Upper housing of a benchtop liquid-handling instrument, 2,000 a year. Datum: middle plane x, front y, bench z; mm.

- Lower tub: seam at z 38 in front (54 between x ±42), 80 behind, ramping over y 240 to 322. Its screw posts, 17 across, end at (±96, 52, 155) and (±99, 232, 168).
- Chassis lip inside the rear wall, leaning 12.5° forward: M4 threads at x ±74, z 131, and a 60 mm fan between them, its opening 56 across. On either side of the fan, at x ±47, the lip has a window 30 wide and 54 high.
- Deck, 2.5 thick: up to 200 wide, from the nose to y 186, screwed from inside at (±88, 70), (±89.5, 103), (±92, 148).
- Display 165 x 100 x 5.7, its face centred at (0, 321, 228), tilted 32°; lens 190 x 134, 1.3 thick with tape. Two straps hold the display, screwed from inside at (±70, 269, 182) and (±70, 378, 251).
- Five keys round (0, 215), screwed from inside at (±28, 215, 174) and (±83, 215, 174); the key field over them is 172 x 52, 0.6 thick with its film.
- Three hose unions with 8.2 square necks, left wall, y 108, 130, 152, z 58.

Mains is inside; users wipe it with ethanol. Stay within 320 x 480 x 300.

The shell carries deck, display and keys and encloses mains, so I mould it in flame-retardant PC-ABS. Walls are 3 mm, and the sides have 1° of draft so that it leaves the mould.

The deck lies in a rebate 2.2 mm deep, which leaves its face 0.3 proud. Lens and key field have shallow seats in the sloping faces. The side walls of those seats run along the mould's pull, so they need no slides.

Side vents, port holes and rear grille do need slides. The port holes are 8.6 mm squares, which stop the unions turning while their nuts are tightened. At the rear are six columns of thirteen louvres. The middle ones let the fan's air out, the outer ones stand before the windows in the chassis lip, and all their sills slope outward to shed drips.

Hollow bosses inside meet the tub's posts and take the screws for keys and display straps. A bead 1.2 mm proud runs along the seam.

CAD program (build123d, mm):

```python
"""Shell."""

from functools import cache
from math import copysign, radians, tan
from build123d import *

WALL = 3
DRAFT = 1
BEAD = 1.2
BEAD_H = 4
RIM_Z = 38
REAR_RIM_Z = 80
RIM_RAMP = (240, 322)
NOTCH = [(56, RIM_Z), (42, 54)]
TOP_Y, TOP_Z, TOP_SLOPE, CREST_Y = 240, 185.5, 3.5, 272
NOSE_LEAN, NOSE_BOW, SIDE_BOW, EDGE_R, TIER_BLEND, HOOD_BLEND = 5, 700, 2300, 6, 2, 4
REAR_Y = 428
REAR_LEAN = 12.5
TIERS = [  # half width, y of the widest place, nose y, drop, nose radius, tail inset, tail radius
    (116.5, 300, 1.5, 0, 46, 30, 30),
    (121, 270, 14.5, 5, 42, 6, 42),
    (127, 240, 24.5, 11.5, 34, 2, 48)]
HOOD_HALF, HOOD_SLOPE, HOOD_R, HOOD_EDGE_R, SCREEN_Y, SCREEN_Z = 110.5, 32, 14, 5, 319, 230.5
LENS = [(95, 55), (95, -53), (74, -79)]
LENS_T, TAPE_T, WINDOW, LCD = 1, 0.3, (154, 86), (165, 100, 5.7)
OVERLAY = [(86, 241, 3), (82, 189, 6), (50, 189, 5), (37, 203, 5)]
OVERLAY_SINK = 0.8
PANEL = [(48, 56, 3), (160, 59, 20), (280, 129, 20), (381, 132, 3), (372, 151, 3), (58, 142, 12)]
GROOVES = [(53, 60), (155, 62), (277, 132), (374, 134), (367, 150), (62, 140.5, 9)]
VENT_ROWS, VENT_PITCH, VENT_SLOPE, VENT_LEAN, VENT_COLUMN, VENT_CORNER = 11, 7.2, 1.5, 6.5, 28, (74.5, 137)
GRILLE_Z = 131
LOUVRE_W, LOUVRE_COLUMN, LOUVRE_PITCH = 18, 21, 5
PORT_Y = (152, 130, 108)
PORT_Z = 58
PORT_SQUARE = 8.2
POSTS = [(s * x, y, z) for x, y, z in ((96, 52, 155), (99, 232, 168)) for s in (-1, 1)]
DECK = [(32, 186, 8), (46, 169, 8), (100, 169, 16), (93.5, 80, 400), (84, -5, 0)]
TONGUE = [(120, 220, 0), (120, 150, 0), (88, 150, 0), (85.5, 129, 7), (55, 129, 6), (40, 111, 6)]
RECESS = [(25, 175, 17), (39, 157, 10), (85, 157, 17), (84, 17, 22), (0, 6, 500)]
RECESS_Z = 178
RECESS_LEAN = 22
DECK_T = 2.5
DECK_PROUD = 0.3
DECK_SCREWS = [(s * x, y, z) for x, y, z in ((88, 70, 165), (89.5, 103, 167), (92, 148, 170)) for s in (-1, 1)]
KEY_Y = 215
KEY_Z = 172.5
KEY_T = 1.5
KEY_X, KEY_ROW, KEY_SIZE, WIDE_KEY, WIDE_KEY_Y = 61, 11, (27, 14), (42, 14), 16
KEY_POSTS = [(x, 0) for x in (-83, -28, 28, 83)]
KEYS = {"up": (-KEY_X, KEY_ROW), "down": (-KEY_X, -KEY_ROW), "setting": (0, WIDE_KEY_Y),
        "start A": (KEY_X, KEY_ROW), "start B": (KEY_X, -KEY_ROW)}
STRAP_T = 1
STRAP_X = 70
FOAM_GAP = 1.4
REAR_SCREW_X = 74
FRONT = Plane.XZ
SCREEN = Plane(Location((0, SCREEN_Y, SCREEN_Z), (HOOD_SLOPE, 0, 0)))
KEYPAD = Plane(Location((0, TOP_Y, TOP_Z), (TOP_SLOPE, 0, 0)) * Pos(0, KEY_Y - TOP_Y))
CUT = Mode.SUBTRACT


def slope(angle):
    return tan(radians(angle))


def top_z(y):
    return TOP_Z + (y - TOP_Y) * slope(TOP_SLOPE)


def rear_y(z):
    return REAR_Y - (z - REAR_RIM_Z) * slope(REAR_LEAN)


def both(points):
    """The right half of an outline with its mirror image."""
    return points + [(-p[0], *p[1:]) for p in reversed(points) if p[0]]


def outline(points, radius=0, grow=0):
    """A polygon with round corners, grown all round; a third number is that corner's own radius."""
    corners = [Vector(p[:2]) for p in points]
    ways = [(b - a).normalized() for a, b in zip(corners, corners[1:] + corners)]
    grow *= copysign(1, sum(a.cross(b).Z for a, b in zip(corners, corners[1:] + corners)))
    turns = list(zip(ways[-1:] + ways, ways))
    corners = [c + (a + b).cross(Vector(0, 0, grow)) / (1 + a.dot(b)) for c, (a, b) in zip(corners, turns)]
    with BuildSketch() as s:
        Polygon(*corners, align=None)
        for p, corner, (a, b) in zip(points, corners, turns):
            if r := (*p, radius)[2]:
                fillet(s.vertices().sort_by_distance(corner)[0], r + grow * copysign(1, a.cross(b).Z))
    return s.sketch


def rect(x0, x1, y0, y1, radius=0):
    return outline([(x0, y0), (x1, y0), (x1, y1), (x0, y1)], radius)


def pad(width, height, radius=0, at=(0, 0)):
    return rect(at[0] - width / 2, at[0] + width / 2, at[1] - height / 2, at[1] + height / 2, radius)


def prism(sketch, start, end, plane=Plane.XY, taper=0):
    with BuildPart() as p:
        with BuildSketch(plane.offset(start)):
            add(sketch)
        extrude(amount=end - start, taper=taper)
    return p.part


def dots(points, d):
    with BuildSketch() as s:
        with Locations(*points):
            Circle(d / 2)
    return s.sketch


def pegs(points, d, start, end, plane=Plane.XY, taper=0):
    """Round bosses or holes, d across at their start."""
    return prism(dots(points, d), start, end, plane, taper)


def turned(points):
    with BuildPart() as p:
        with BuildSketch(Plane.XZ):
            add(outline(points))
        revolve()
    return p.part


@cache
def crown(inset, level=0):
    """Nose, top and tail of a tier; the first tier's nose is bowed in plan."""
    _, _, nose, drop, nose_r, tail, tail_r = TIERS[level]
    brow, ledge, low = top_z(nose + 12) - drop, TOP_Z - 3 - drop, -20
    nose_y = lambda z: nose + (z - RIM_Z) * slope(NOSE_LEAN)
    side = outline([(nose_y(low), low), (rear_y(low) - tail, low), (rear_y(ledge) - tail, ledge, tail_r),
                    (CREST_Y, top_z(CREST_Y) - drop, 500), (nose_y(brow), brow, nose_r)], grow=-inset)
    if level:
        return prism(side, -140, 140, Plane.YZ)
    bow = Axis((0, NOSE_BOW, 0), (0, 0, 1))
    with BuildPart() as p:
        with BuildSketch(Plane.YZ):
            add(side)
        revolve(axis=bow, revolution_arc=70)
    return p.part.rotate(bow, -35)


def flank(level, inset, side=1):
    """The drafted cone that bows one side of a tier."""
    half, widest = TIERS[level][:2]
    low, high = (SIDE_BOW - inset - (z - RIM_Z) * slope(DRAFT) for z in (0, 200))
    return Pos(side * (half - SIDE_BOW), widest) * Rot(Z=90) * Solid.make_cone(low, high, 200)


def tier(level, inset):
    with BuildPart() as p:
        add(crown(inset, level) & flank(level, inset, 1) & flank(level, inset, -1))
        sides = [p.faces().sort_by(Axis.X)[k] for k in (0, -1)]
        fillet([e for f in sides for e in f.edges() if e.center().Z > 1], EDGE_R - inset)
    return p.part


def hood(inset):
    face_z = lambda y: SCREEN_Z + (y - SCREEN_Y) * slope(HOOD_SLOPE)
    peak = face_z(rear_y(0)) / (1 + slope(HOOD_SLOPE) * slope(REAR_LEAN))
    half = lambda z: HOOD_HALF - inset - (z - TOP_Z) * slope(DRAFT)
    with BuildPart() as p:
        side = [(KEY_Y, -20), (rear_y(-20), -20), (rear_y(peak), peak, HOOD_R), (KEY_Y, face_z(KEY_Y), HOOD_R)]
        add(prism(outline(side, grow=-inset), -140, 140, Plane.YZ))
        add(prism(outline(both([(half(0), 0), (half(300), 300)])), 0, -500, FRONT), mode=Mode.INTERSECT)
        fillet([e for e in p.edges() if abs(e.center().X) > 1 and e.center().Z > 1], HOOD_EDGE_R - inset)
    return p.part


def blended(a, b, radius):
    with BuildPart() as p:
        add(a)
        add(b)
        fillet([e for e in p.edges(Select.NEW) if e.center().Z > 1], radius)
    return p.part


def hull(inset):
    first, second, third = (tier(level, inset) for level in range(3))
    return blended(blended(first, hood(inset), HOOD_BLEND), blended(second, third, TIER_BLEND), TIER_BLEND)


def under_rim(rise=0):
    """All that lies below the stepped seam between shell and base."""
    with BuildPart() as p:
        add(prism(outline([(-80, -80), (520, -80), (520, REAR_RIM_Z), (RIM_RAMP[1], REAR_RIM_Z, 30),
                           (RIM_RAMP[0], RIM_Z, 30), (-80, RIM_Z)], grow=rise), -200, 200, Plane.YZ))
        notch = both([(70, 0, 0), (70, RIM_Z, 0), *NOTCH])
        add(prism(outline(notch, 7, rise), 80, -30, FRONT))
    return p.part


def deck_zone(grow):
    with BuildPart() as p:
        add(prism(outline(both(DECK), grow=grow), 90, 210))
        add(prism(outline(both(TONGUE), grow=grow), 20, -220, FRONT), mode=Mode.INTERSECT)
    return p.part


def basin(grow):
    """The sloping walls of the deck's drip recess."""
    with BuildPart() as p:
        for z in (143, 186):
            with BuildSketch(Plane.XY.offset(z)):
                add(outline(both(RECESS), grow=grow + (z - RECESS_Z) * slope(RECESS_LEAN)))
        loft(ruled=True)
    return p.part


def overlay_shape(grow=0):
    return outline([(x, y - KEY_Y, r) for x, y, r in both(OVERLAY)], grow=grow)


def key_shapes(grow=0):
    """Five keys; the two in front lose their inner corner."""
    w, h = KEY_SIZE[0] / 2, KEY_SIZE[1] / 2
    with BuildSketch() as s:
        with Locations(KEYS["start A"]):
            add(outline(both([(w, -h), (w, h)]), 3, grow))
        with Locations(KEYS["start B"]):
            add(outline([(9 - w, -h), (w, -h), (w, h), (-w - 2, h)], 3, grow))
        mirror(about=Plane.YZ)
        add(pad(WIDE_KEY[0] + 2 * grow, WIDE_KEY[1] + 2 * grow, 3 + grow, KEYS["setting"]))
    return s.sketch


def side_vents():
    """A sunk panel with eleven grooves, pierced in four columns."""
    rows = [Pos(VENT_CORNER[0] - k * VENT_PITCH * slope(VENT_LEAN), VENT_CORNER[1] - k * VENT_PITCH) * Rot(Z=VENT_SLOPE)
            for k in range(VENT_ROWS)]
    with BuildSketch() as grooves:
        with Locations(*rows):
            Rectangle(700, 4.2)
        add(outline(GROOVES), mode=Mode.INTERSECT)
    with BuildSketch() as slots:
        with Locations(*[row * Pos(k * VENT_COLUMN, 0) for row in rows for k in range(4)]):
            Rectangle(VENT_COLUMN - 4, 3.2)
        add(outline(GROOVES, grow=-0.5), mode=Mode.INTERSECT)
    with BuildPart() as p:
        for sketch, depth in ((outline(PANEL), 0.4), (grooves.sketch, 1.4)):
            add(prism(sketch, 112, 135, Plane.YZ) - flank(2, depth))
        add(prism(slots.sketch, 112, 135, Plane.YZ))
    return p.part


def upright(plane, sketch, height):
    """A pocket in a sloping face, with its walls along the mould's pull."""
    return Solid.extrude((plane * sketch).face(), (0, 0, height))


def louvres():
    """Six columns of thirteen slots, whose sills slope outward and shed drips."""
    slot = prism(outline([(-4.5, -0.8), (1.5, -2.9), (1.5, 1.5), (-4.5, 1.4)]), -LOUVRE_W / 2, LOUVRE_W / 2, Plane.YZ)
    rows = [GRILLE_Z + k * LOUVRE_PITCH for k in range(-6, 7)]
    return [Pos((k - 2.5) * LOUVRE_COLUMN, rear_y(z), z) * slot for z in rows for k in range(6)]


def port_square(play=0):
    """The neck that keeps a port from turning in the shell"""
    return Rot(Z=45) * pad(PORT_SQUARE + play, PORT_SQUARE + play, 1.5)


@cache
def shell_outside():
    with BuildSketch() as screw_holes:
        with Locations((-REAR_SCREW_X, GRILLE_Z), (REAR_SCREW_X, GRILLE_Z)):
            SlotOverall(5.6, 4.5, rotation=90)
    with BuildPart() as p:
        add([hull(0), hull(-BEAD) & under_rim(BEAD_H)])
        # rebate and opening for the deck, seats for overlay and lens
        add([deck_zone(0.3) - crown(DECK_T - DECK_PROUD),
             upright(KEYPAD.offset(-OVERLAY_SINK), overlay_shape(0.4), 2),
             upright(SCREEN.offset(-LENS_T - TAPE_T), Pos(0, -0.4) * outline(both(LENS), 7, 0.7), 3)], mode=CUT)
        add([basin(DECK_T + 0.6),
             prism(Pos(0, KEY_Y) * key_shapes(0.3), KEY_Z + 4, 190, taper=-DRAFT),
             upright(SCREEN.offset(-WALL - 0.5), pad(WINDOW[0] + 2, WINDOW[1] + 3, 1, (0, -0.8)), 5),
             *(Pos(at) * turned([(0, -WALL), (1.7, -WALL), (1.7, 0), (3.2, 0), (3.5, 16), (0, 16)]) for at in DECK_SCREWS)], mode=CUT)
        # vents and port holes
        add([side_vents(), *louvres(), prism(screw_holes.sketch, 28 - REAR_Y, -REAR_Y, FRONT),
             *(prism(Pos(y, PORT_Z) * port_square(0.4), -135, -115, Plane.YZ) for y in PORT_Y)], mode=CUT)
    return p.part


def strap_path():
    """The display strap's middle line: tab, riser, the run behind the display, tab."""
    low, high = (SCREEN.from_local_coords((0, s * (LCD[1] / 2 + 4), -WALL - LCD[2] - FOAM_GAP - STRAP_T / 2)) for s in (-1, 1))
    return [(low.Y - 15, low.Z - 11), (low.Y, low.Z - 11), (low.Y, low.Z), (high.Y, high.Z), (high.Y + 13, high.Z)]


STRAP_HOLES = [(strap_path()[0][0] + 5, strap_path()[0][1]), (strap_path()[-1][0] - 5, strap_path()[-1][1])]


@cache
def shell_room():
    """The inside of the shell, less its ledge, bosses and ribs"""
    bosses = [((x, y), z, 7.2, 2.8, 14) for x, y, z in POSTS]
    bosses += [((x, y + KEY_Y), KEY_Z + KEY_T, 6, 2.3, 7) for x, y in KEY_POSTS]
    bosses += [((s * STRAP_X, y), z + STRAP_T / 2, 6, 2.3, 9.5) for y, z in STRAP_HOLES for s in (-1, 1)]
    stays = [(SCREEN.from_local_coords((0, s * LCD[1] / 2, -WALL - back)), s, rise) for s, back, rise in ((-1, 0, 0.5), (1, LCD[2], 8.5))]
    with BuildPart() as p:
        add([hood(WALL), *(tier(level, WALL) for level in range(3))])
        add(deck_zone(WALL) - crown(DECK_T - DECK_PROUD + WALL), mode=CUT)
        add([*(pegs([(x, y)], 10.5, z - DECK_T, z + 14, taper=-DRAFT) for x, y, z in DECK_SCREWS),
             *(pegs([at], d, z, z + 24, taper=-0.5) for at, z, d, _, _ in bosses),
             *(upright(SCREEN.offset(-WALL - 2.5), pad(1.8, 60, at=(s * (LCD[0] / 2 + 1.2), 0)), 4) for s in (-1, 1)),
             *(prism(pad(80, 1.6, at=(0, at.Y + 1.05 * s)), at.Z - 2.5, at.Z + rise, taper=-0.5) for at, s, rise in stays)], mode=CUT)
        add([pegs([at], pilot, z - 1, z + depth) for at, z, _, pilot, depth in bosses])
    return p.part


with BuildPart() as p:
    add(shell_outside())
    add(shell_room() + under_rim(), mode=CUT)

result = p.part
```
